Please design the nut that closes a small slipping clutch on a motor shaft. Heights are from the top friction washer, in its fitted position.

The shaft has a Ø19.9 land that ends in a shoulder at 1.2 mm, with a 0.4 mm chamfer on its edge, and above it an M18 × 0.5 thread, full from 2.5 to 3.9 mm and chamfered up to the shaft's end at 4.2. Below the washer lie loose discs and a wave spring that gives 170 N when fitted. Free, it lifts the stack by 1 mm, and the discs must stay centred while the nut is started. The spring's fitted length must come out right without measuring. The washers are Ø28 and 0.8 thick.

The nut also carries a magnetic encoder ring, bore 20, outside 26, 1.2 thick, bonded with its underside at 2.0 mm. A reader stands 0.5 mm over the ring, 10.3 mm from the shaft's axis at its nearest, under a board at 4.7 mm. The shaft reaches 3,030 rpm. 4,000 nuts a year.

One hard stop settles both spring and encoder: the nut is drawn down until the floor of its counterbore meets the shaft's shoulder. The counterbore is 1.2 mm deep and Ø20.1, so it slips over the land. With the spring free the stack stands 1 mm higher, still 0.2 mm below the land's end. The top washer then has 0.6 of its 0.8 mm on the land's full diameter, under the chamfer, so every disc is centred before the nut presses on it.

The Ø28 flange covers the washer and is 2 mm thick, which puts the encoder ring at its height. Above it a neck of Ø19.94 centres the ring for bonding. It ends beside the reader, 0.33 mm clear of it, and 0.5 mm under the board.

About three turns of thread engage. They carry the nut's tightening, not only the spring's 170 N: 5 Nm gives about 1.7 kN at a friction of 0.15. On half the engaged length that is 42 N/mm² of shear, and 303 bears about 140.

Nothing in the nut's shape keeps it from turning back. One turn would ease the clutch and lift the ring 0.5 mm, against the reader, and a few degrees already falsify the motor's angle. So the nut goes on with medium thread locker. A thin film is put into the nut's upper turns, not on the shaft: the shaft's end then pushes any surplus up, away from the discs, and it is wiped off there.

Two flats 26 mm apart take a thin spanner and do not cut into the ring's seat. The nut is turned from stainless 303, which threads cleanly and is hardly magnetic under the encoder ring.

The model, in CadQuery:

```python
"""Clutch nut 2."""

import cadquery as cq

BOND_GAP = 0.03
SLIP_PLAY = 0.1
CLUTCH_SPRING_L = 1.5
CLUTCH_SPRING_FREE = 2.5
NUT_T = 4.2
NUT_FLANGE = 2
NUT_SKIRT = CLUTCH_SPRING_FREE - CLUTCH_SPRING_L + 0.2  # the nut reaches this far over the land, which so holds all discs while the spring is free
RING_W = 3


class JointSize:
    """One of the three joint modules. Z runs along the joint's axis toward the cap, X along the side port.
    Its heights count from the joint's centre; the nut is drawn from its own underside, which lies on the top friction washer at z = 0."""

    def __init__(s, journal_r, tube_r):
        s.land_r = journal_r - 0.05  # the shaft under the clutch
        s.nut_m = 2 * tube_r + 4
        s.encoder_r = tube_r + 6
        s.nut_r = s.encoder_r + 1


SIZE_2 = JointSize(journal_r=10, tube_r=7)


def clutch_nut_section(s, bore):
    skirt, pilot = s.land_r + SLIP_PLAY, s.encoder_r - RING_W - BOND_GAP
    return (
        cq.Workplane("XZ")
        .polyline([
            (bore / 2, NUT_SKIRT), (skirt, NUT_SKIRT), (skirt, 0), (s.nut_r, 0), (s.nut_r, NUT_FLANGE), (pilot, NUT_FLANGE),
            (pilot, NUT_T - 0.3), (pilot - 0.3, NUT_T), (bore / 2, NUT_T),
        ])
        .close()
    )


s = SIZE_2

# drawn down on the shaft's shoulder, with medium thread locker in its upper turns, it sets the spring's length and the motor encoder's gap
nut = clutch_nut_section(s, s.nut_m).revolve(360, (0, 0, 0), (0, 1, 0))
nut = nut.intersect(
    cq.Workplane("XY").box(2 * s.nut_r + 1, 2 * s.encoder_r, NUT_T, centered=(True, True, False))
)  # spanner flats

result = nut
```
